A flat water tank sits round the air pipe of a window cleaning robot. It is open at the top and needs a permanent, watertight lid.

- Datum: the tank's middle, z = 0 at its rim.
- Rim: 101 x 61 mm outside, corner radius 3, wall 1.5.
- A round sleeve with the same wall rises through the middle to z = 0. Its inside radius is 16.5, and it must stay open for the air pipe.
- The tank is ABS.
- The fan's base lies above, at z = 1.8.
- The robot works upright, so water stands against the lid; the tank holds 50 ml.
- It is never opened again.
- Quantity: 60,000 a year.

Only 1.8 mm is free above the rim, so screws or clips on top are out and the lid must be thin. It is a flat plate 1.5 mm thick, which leaves about 0.2 mm under the fan once it is welded. It is moulded in ABS like the tank, so the two can be welded into one watertight body along the outer rim and round the sleeve.

The plate matches the rim at 101 x 61 mm, with a hole of radius 16.5 over the sleeve. Under it run two tongues, each 1 mm wide and 1 deep. One lies inside the outer wall and the other round the outside of the sleeve, both with 0.1 mm of play. They hold the lid in place during welding, so both seams meet their walls.

The mould parts at the welded face.

Were that face flat, it would have nothing to start an ultrasonic weld, and neither seam could be trusted to hold water. So the lid has a pointed ridge under it, 0.8 mm wide and 0.4 high, along the middle of both walls: 0.75 mm in from the outer edge, and at radius 17.25 round the sleeve. The tongues reach 0.6 mm past its tip, so they guide the lid before the ridge melts. Its melt, spread over the 1.5 mm wall, lifts the lid by about 0.11 mm, so of the 0.3 mm above the plate about 0.2 mm stays free under the fan.

The model, in CadQuery:

```python
"""Tank lid. The tank's rim, z = 0 in the brief, lies at z = 31.5 here."""

import cadquery as cq

TANK_X, TANK_Y, TANK_RIM, TANK_WALL, TANK_CORNER = 50.5, 30.5, 31.5, 1.5, 3
SLEEVE_R = 16.5
RIDGE_H, RIDGE_SINK = 0.4, 0.2  # the weld's ridge: height under the plate, and depth of its root in it


def tank_outline(inset=0):
    return (
        cq.Sketch()
        .rect(2 * (TANK_X - inset), 2 * (TANK_Y - inset))
        .vertices()
        .fillet(max(TANK_CORNER - inset, 0.5))
        .reset()
    )


def weld_ridge(plane, at, offset=0):
    """The ridge's section at a point of the seam: a point with flanks at 45 degrees."""
    half = RIDGE_H + RIDGE_SINK
    points = [(offset, -RIDGE_H), (offset + half, RIDGE_SINK), (offset - half, RIDGE_SINK)]
    return cq.Workplane(plane, origin=at).polyline(points).close()


def make_tank_lid():
    """Welded on; its tongues locate it in the rim and round the sleeve."""
    rim = cq.Workplane("XY", origin=(0, 0, TANK_RIM))
    plate = rim.placeSketch(tank_outline()).extrude(TANK_WALL)

    rim_tongue = (
        rim.placeSketch(tank_outline(TANK_WALL + 0.1))
        .extrude(-1)
        .cut(rim.placeSketch(tank_outline(TANK_WALL + 1.1)).extrude(-1))
    )
    sleeve_tongue = (
        rim.circle(SLEEVE_R + TANK_WALL + 1.1)
        .circle(SLEEVE_R + TANK_WALL + 0.1)
        .extrude(-1)
    )
    bore = rim.circle(SLEEVE_R).extrude(TANK_WALL)

    # ridges along the middle of both walls start the ultrasonic weld
    x, y, r = (size - TANK_WALL / 2 for size in (TANK_X, TANK_Y, TANK_CORNER))
    seam = (
        cq.Workplane("XY", origin=(0, 0, TANK_RIM))
        .moveTo(r - x, -y)
        .lineTo(x - r, -y)
        .tangentArcPoint((r, r))
        .lineTo(x, y - r)
        .tangentArcPoint((-r, r))
        .lineTo(r - x, y)
        .tangentArcPoint((-r, -r))
        .lineTo(-x, r - y)
        .tangentArcPoint((r, -r))
        .close()
    )
    rim_ridge = weld_ridge("YZ", (r - x, -y, TANK_RIM)).sweep(seam, transition="transformed")
    sleeve_ridge = weld_ridge("XZ", (0, 0, TANK_RIM), SLEEVE_R + TANK_WALL / 2).revolve(
        360, (0, 0, 0), (0, 1, 0)
    )

    return (
        plate.union(rim_tongue)
        .union(sleeve_tongue)
        .union(rim_ridge)
        .union(sleeve_ridge)
        .cut(bore)
    )


result = make_tank_lid()
```
